Cold mist leaves a toy through this piece, which also clamps the disc that makes it. Count outward from the faces of two screw bosses on the water tank, 12.2 mm to either side of the outlet's axis, for 2.6 mm tapping screws. Between them a pocket 16.3 mm across and 3.1 mm deep holds the disc between two silicone gaskets, 16 mm outside and 10 mm inside, 3.6 mm in all before squeezing.

The toy's skin ends at 8.9 mm. There a silicone grommet with a 9.8 mm bore must seal round the outlet; its inner end lies at 2.7 mm. A filler tube, 9.2 mm across, stands 13.9 mm above the axis. From 15 mm out on each side the body can offer a slot to steady the tank. It is always damp. 100,000 a year.

The piece has to press evenly on the gaskets, carry mist through the skin and hold the tank's place in the body. One ABS moulding does all three and stays sound in water.

A plate 1.5 mm thick screws flat to the bosses, so the pocket's depth, not the fitter, sets the squeeze: 3.6 to 3.1 mm. Over the gaskets it thickens to a pad of 2.6 mm, 18.2 mm across, which covers the pocket and passes the filler tube by 0.2 mm.

The plate runs out to 18.5 mm on each side as ears 8 mm high, which slide into the body's slots.

The outlet tube is 10 mm across, 0.2 mm more than the grommet's bore, and ends 0.4 mm inside the skin. Its bore opens from 6.8 mm at 2.5° a side, so the core pulls freely and the widening mist meets less wall.

The part in CadQuery (millimetres):

```python
"""Nozzle. It clamps the mist disc between its gaskets; its ears sit in the body.

The outlet's axis is z, outward, with y up; the faces of the tank's screw bosses lie at z = 74.7, not at 0."""

import cadquery as cq

DRAFT = 0.7
CLEAR_D = 2.9
TANK_Y = (62, 71.6)
NOZZLE_D = 10
NOZZLE_BORE = 6.8
NOZZLE_SCREWS = 12.2
NOZZLE_PLATE = 1.5
NOZZLE_EARS = (18.5, 8)
NOZZLE_PAD = (18.2, 2.6)
RUMP_Y = 83.6
DISC_THICK = 0.6
GASKET_FITTED = 1.25


def pair(at):
    return [at, (-at[0], at[1])]


NOZZLE_Y = TANK_Y[1] + 2 * GASKET_FITTED + DISC_THICK

reach, high = NOZZLE_EARS
base = cq.Workplane("XY", origin=(0, 0, NOZZLE_Y))

ears = (
    base.rect(2 * reach, high)
    .extrude(NOZZLE_PLATE)
    .edges("|Z")
    .fillet(1)
    .faces(">Z")
    .workplane(origin=(0, 0, 0))
    .pushPoints(pair((NOZZLE_SCREWS, 0)))
    .hole(CLEAR_D)
)
pad = base.circle(NOZZLE_PAD[0] / 2).extrude(NOZZLE_PAD[1])
spout = (
    base.workplane(offset=NOZZLE_PAD[1])
    .circle(NOZZLE_D / 2)
    .extrude(RUMP_Y - 0.4 - NOZZLE_Y - NOZZLE_PAD[1], taper=DRAFT)
)
bore = base.circle(NOZZLE_BORE / 2).extrude(RUMP_Y - NOZZLE_Y, taper=-2.5)

result = ears.union(pad).union(spout).cut(bore)
```
